A right-angle gearbox stands on the flat top of a mower body's 4 mm sheet hood and needs a firm seat that also sets its height: its shafts must lie 119 mm above the hood, and its base is 109 mm below them. The base measures 180 × 140 mm, the longer side across the machine, with four M12 threads at ±45 mm across and ±35 mm fore and aft of its centre; the hood is flat for 125 mm fore and aft of that point, and a guard plate stands 106 mm to the right. The drive reacts on the seat with 410 Nm about the fore-and-aft axis, with vibration and weather, and one is needed in each of 60 machines a year.

The height leaves 119 − 109 = 10 mm for the pad, so it is cut from 10 mm S355 plate by laser. It is welded to the hood and powder coated with it.

What remains to choose is the outline. The bolts stand only 90 mm apart across the machine, so 410 Nm puts 4.6 kN on a pair of them. Carried straight into 4 mm sheet, that would work the hood around each hole. The pad spreads it to a weld line around 200 × 220 mm.

Fore and aft it ends 15 mm inside the flat, which leaves room for the bead before the hood bends. To the right it stops 6 mm short of the guard plate. Four 13.5 mm holes pass the bolts, which come up from under the hood.

The part in CadQuery (millimetres):

```python
"""Gearbox pad."""

import cadquery as cq

HOOD_TOP = 275
UPPER_Z = 394
GEAR_BOX = (180, 140, 218)
GEAR_BOLTS = (90, 70)

# A flat plate, centred on z = 0.
result = (
    cq.Workplane("XY")
    .box(200, 220, UPPER_Z - GEAR_BOX[2] / 2 - HOOD_TOP)
    .edges("|Z")
    .fillet(10)
    .faces(">Z")
    .workplane(origin=(0, 0, 0))
    .rarray(*GEAR_BOLTS, 2, 2)
    .hole(13.5)
)
```
